In a hollow robot wrist, a sleeve carries the bending motion forward. Its rear end needs a gear, which must also hold the sleeve's rear bearing in place.

Positions along the axis are from the bearing's rear face, rearward positive:
- Driving pinion: 23 teeth, module 1.25, 77.5 mm off the axis, its teeth from -2.5 to 10.5 mm. It enters mesh from the rear.
- Sleeve: 113.92 mm outside, its end face at -0.2; eight M3 threads and a 3 mm dowel on a 107.5 mm circle.
- Bearing: outer ring 101 mm outside diameter. Only that ring may be touched.
- A hub of 93.5 mm turns inside.
- Neighbouring gears begin at -4 and 15 mm; screw heads need 3 mm.
- Torque up to 200 N m, in grease. The shop can't grind teeth.
- Yearly quantity 300.

Centre distance and pinion fix the gear at 101 teeth. At 200 N m the teeth carry 200 / 0.0631 = 3,170 N, so the ring is alloy steel 42CrMo4 with induction-hardened teeth. It is turned from tube, hobbed and drilled in a jig. As the teeth can't be ground, they are cut slightly thin, which covers what hardening leaves out of round.

The ring is 12 mm wide, from -2 to 10 mm. That leaves 2 mm to the gear in front, and 2 mm behind the screw heads. A recess of 114 mm, 2 mm deep, slips over the sleeve and centres the gear. It is ground after hardening.

The recess's floor presses on the bearing's outer ring, while the sleeve's end stays 0.2 mm clear, so the screws really clamp the bearing. A bore of 98 mm covers 1.5 mm of that ring and clears the hub by 2.2 mm. The teeth's rear ends are chamfered by 1.5 mm for the pinion.

The part in FreeCAD (millimetres):

```python
"""Bend ring gear. z runs rearward along the axis, and the bearing's rear face lies at z = 136."""

import math
import FreeCAD as App
import Part
from FreeCAD import Vector


def polar(r, angle):
    return r * math.cos(math.radians(angle)), r * math.sin(math.radians(angle))


def circle_of(d, count, first=0.0):
    return [polar(d / 2, first + 360 * k / count) for k in range(count)]


CLEAR = {3: 3.4}
DOWEL_FIT = 0.02  # a dowel's hole is reamed so much under where it is pressed in, and over where it slips in
WRIST_MODULE = 1.25
RING_TEETH = 101
WRIST_BACKLASH = 0.05
TOOTH_LEAD = 1.5  # the chamfer on the ends of the ring gears and their pinions that slide into mesh
B_TRACK = 114
RING_Z, RING_W = 134, 12
B_RING_SCREWS = circle_of(107.5, 8, 22.5)
B_RING_PIN = [(53.75, 0)]


def rods(d, z0, z1, at):
    return [Part.makeCylinder(d / 2, z1 - z0, Vector(x, y, z0)) for x, y in at]


def turned(profile):
    """A solid turned about z from a section of (radius, z) points, starting on -X."""
    points = [Vector(-r, 0, z) for r, z in profile]
    section = Part.Face(Part.makePolygon(points + points[:1]))
    return section.revolve(Vector(0, 0, 0), Vector(0, 0, 1), 360)


def half_tooth(module, count, radius, backlash):
    """Half the angle that a 20 degree involute tooth takes at that radius."""
    pitch, pressure = module * count / 2, math.radians(20)
    here = math.acos(min(pitch * math.cos(pressure) / radius, 1))
    return math.degrees((math.pi * module / 2 - backlash) / 2 / pitch + math.tan(pressure) - pressure - math.tan(here) + here)


def spur(module, count, z):
    """A spur gear's outline at height z, with a tooth on +X."""
    pitch = module * count / 2
    root, tip = pitch - 1.25 * module, pitch + module
    middle = (root + tip) / 2

    def at(r, side, k):
        x, y = polar(r, 360 * k / count + side * half_tooth(module, count, r, WRIST_BACKLASH))
        return Vector(x, y, z)

    edges = []
    for k in range(count):
        edges += [
            Part.Arc(at(root, -1, k), at(middle, -1, k), at(tip, -1, k)).toShape(),
            Part.LineSegment(at(tip, -1, k), at(tip, 1, k)).toShape(),
            Part.Arc(at(tip, 1, k), at(middle, 1, k), at(root, 1, k)).toShape(),
            Part.LineSegment(at(root, 1, k), at(root, -1, (k + 1) % count)).toShape(),
        ]
    return Part.Face(Part.Wire(edges))


RING_TIP = WRIST_MODULE * (RING_TEETH + 2)
T_SHOULDER = (93.5, 98)
BEARING_REAR = RING_Z + 2
RING_END = RING_Z + RING_W
PROUD = 1  # the blank stands so far outside the teeth, and the lead chamfer runs on to there
B_RING = [
    (T_SHOULDER[1] / 2, BEARING_REAR),
    (B_TRACK / 2, BEARING_REAR),
    (B_TRACK / 2, RING_Z + 0.4),
    (B_TRACK / 2 + 0.4, RING_Z),
    (RING_TIP / 2 + PROUD, RING_Z),
    (RING_TIP / 2 + PROUD, RING_END - TOOTH_LEAD - PROUD),
    (RING_TIP / 2 - TOOTH_LEAD, RING_END),
    (T_SHOULDER[1] / 2 + 0.5, RING_END),
    (T_SHOULDER[1] / 2, RING_END - 0.5),
]

teeth = spur(WRIST_MODULE, RING_TEETH, RING_Z - 1).extrude(Vector(0, 0, RING_W + 2))
gear = turned(B_RING).common(teeth)
holes = rods(CLEAR[3], RING_Z, RING_END + 1, B_RING_SCREWS)
holes += rods(3 + DOWEL_FIT, RING_Z, RING_END + 1, B_RING_PIN)
gear = gear.cut(holes)

result = gear
Part.show(result)
```
